Job: to turn a robot's tool shaft through its spline nut, with up to 50 N m. 600 are needed a year.

Heights are from the upper end face of the nut's sleeve, which is 52 mm across with six M5 threads on a 44 mm circle.
- Belt: AT5, 32 mm wide, 660 mm long, its middle 14 mm up. It comes from a flanged 24-tooth pulley at 220.4 mm, and must gear down by about 2.6.
- Shaft: 25 mm, sliding through the centre.
- Below: a casting's floor at −5 mm.
- Above: another pulley at +33 mm. Its screw heads hang down to +27 mm within a 48 mm circle, and turn at another speed.
- The tool's angle must repeat, so nothing may slip or rock on the sleeve.

The belt's length and centres fit 62 teeth, which gives 62 / 24 = 2.58. At a pitch radius of 49.3 mm, 50 N m pull 1,010 N in the belt.

The pulley is sawn from 6061 bar with AT5 grooves, then turned and drilled. It is 35 mm wide, 1.5 mm more than the belt on either side, and has no flanges because the small pulley has them. A 52 mm recess, 3.5 mm deep, centres it on the sleeve and leaves 1.5 mm to the floor below.

The upper half is hollowed to 58 mm. That pocket takes its own six M5 heads and gives the neighbour's hanging heads room to turn. The web left under it is 18 mm thick, so the screws clamp 14.5 mm of metal. They must hold 50 / 0.022 = 2,270 N by friction between them, under 400 N each.

The model, in build123d:

```python
"""Roll pulley; z = 0 is its lower face, 3.5 below the upper end face of the nut's sleeve."""

import math
from functools import cache
from build123d import *

LEAD_IN = 0.5
CLEAR = {3: 3.4, 4: 4.5, 5: 5.5, 6: 6.6, 8: 9, 10: 11}
CENTRE = [(0, 0)]


def ring(circle, count, first=0, x=0):
    """Places on a bolt circle."""
    turns = [math.radians(first + 360 * k / count) for k in range(count)]
    return [(x + circle / 2 * math.cos(t), circle / 2 * math.sin(t)) for t in turns]


QUILL_WAY = 27
SPLINE_SLEEVE_D = 52
ROLL_SCREWS = ring(44, 6)
BELT_PITCH = 5
BELT_LINE = 0.57
AT_LINE = 0.61
AT_FLOOR = 2.7
AT_DEEP = 1.1
AT_FLANK = 25
ROLL_BELT = 32
ROLL_MARGIN = 1.5
ROLL_TEETH = 62
ROLL_WIDE = ROLL_BELT + 2 * ROLL_MARGIN
ROLL_PILOT = 3.5
ROLL_WEB = 18
ROLL_POCKET_D = 58
CUT = Mode.SUBTRACT
STANDING = (Align.CENTER, Align.CENTER, Align.MIN)
FLIP = Rot(0, 180, 0)


def places(spots, z, down=False, on=Location()):
    """A place at each spot on the height z; its own z axis leaves the face."""
    return [on * Pos(x, y, z) * (FLIP if down else Location()) for x, y in spots]


def polygon(points, plane=Plane.XY, radius=0):
    with BuildSketch(plane) as sketch:
        Polygon(*points, align=None)
        if radius:
            fillet(sketch.vertices(), radius)
    return sketch.sketch


def slab(sketch, z0, z1, mode=Mode.ADD):
    extrude(Pos(0, 0, z0) * sketch, z1 - z0, dir=(0, 0, 1), mode=mode)


def boss(d, z0, z1, spots=CENTRE, mode=Mode.ADD):
    with Locations(*places(spots, min(z0, z1))):
        Cylinder(d / 2, abs(z1 - z0), align=STANDING, mode=mode)


def bore(d, z0, z1, spots=CENTRE):
    boss(d, z0, z1, spots, CUT)


def turned(profile):
    """A profile (radius, z), revolved about z."""
    revolve(polygon(profile, Plane.XZ), Axis.Z)


@cache
def revolved(*profile):
    with BuildPart() as tool:
        turned(profile)
    return tool.part


def sink(tool, at):
    with Locations(*at):
        add(tool, mode=CUT)


def seat(d, mouth, floor, spots=CENTRE, lead=LEAD_IN):
    """A fitting bore with a lead-in at its mouth."""
    r, deep = d / 2, abs(mouth - floor)
    sink(revolved((0, 0), (0, -deep), (r, -deep), (r, -lead), (r + lead, 0)), places(spots, mouth, mouth < floor))


def tip_radius(teeth, line=BELT_LINE):
    return BELT_PITCH * teeth / math.tau - line


def trapezoid_rim(teeth):
    """An AT pulley's outline: each groove has a flat floor and two straight flanks."""
    tip = tip_radius(teeth, AT_LINE)
    half = [(tip - AT_DEEP, AT_FLOOR / 2), (tip, AT_FLOOR / 2 + AT_DEEP * math.tan(math.radians(AT_FLANK)))]
    with BuildSketch() as rim:
        Circle(tip)
        with PolarLocations(0, teeth):
            Polygon(*[(x, -y) for x, y in half], *half[::-1], align=None, mode=CUT)
    return rim.sketch


with BuildPart() as pulley:
    slab(trapezoid_rim(ROLL_TEETH), 0, ROLL_WIDE)
    bore(QUILL_WAY, 0, ROLL_WIDE)
    seat(SPLINE_SLEEVE_D, 0, ROLL_PILOT)
    bore(ROLL_POCKET_D, ROLL_WEB, ROLL_WIDE)
    bore(CLEAR[5], 0, ROLL_WEB, ROLL_SCREWS)

result = pulley.part
```
